Rings are stored upright in a drawer, pinched between soft rolls. Each roll has a round foam core, and this is its cover.

- Core: 16.5 mm in diameter and 54.6 mm long.
- Seven rolls lie side by side at 17 mm centres on a flat card, in a compartment 54.6 mm wide.
- Neighbouring rolls must press on each other, so that a thin band is held too.
- Only the upper half is seen. The ends stand against velvet walls.
- Rings are pushed in and pulled out daily; the surface must not scratch them.
- Seven per organiser, 350,000 a year.

Velvet is soft on rings and gives some grip. At 350,000 a year the cover has to be quick to make, so it is a plain die-cut rectangle, rolled once round the core and glued, with no sewing.

Cloth 0.5 mm thick brings the roll to 17.5 mm. At 17 mm centres, neighbours overlap by 0.5 mm, and the foam gives way to make the pinch.

The two edges meet with a 0.2 mm gap instead of a lap, which would make a ridge. This seam lies underneath, against the card, where it is hidden and glued down. The sleeve is as long as the core, 54.6 mm. Its ends are left raw because the compartment's walls cover them.

CAD program (CadQuery, mm):

```python
"""Roll sleeve. A little fatter than the rolls' pitch, so that neighbours press on a ring. The seam lies underneath."""

import cadquery as cq

DRAWER_W = 122.2
CLOTH = 0.5
SEAM = 0.2
BOARD = 3
RIM = BOARD + 2 * CLOTH
INNER_W = DRAWER_W - 2 * RIM
DIVIDER_W = 5
HALF_W = (INNER_W - DIVIDER_W) / 2
FOAM_D = 16.5
ROLL_L = HALF_W

seam = cq.Workplane("XY", origin=(0, 0, -FOAM_D / 2)).box(SEAM, ROLL_L, FOAM_D)

sleeve = (
    cq.Workplane("XZ", origin=(0, ROLL_L / 2, 0))
    .circle(FOAM_D / 2 + CLOTH)
    .circle(FOAM_D / 2)
    .extrude(ROLL_L)
    .cut(seam)
)

result = sleeve
```
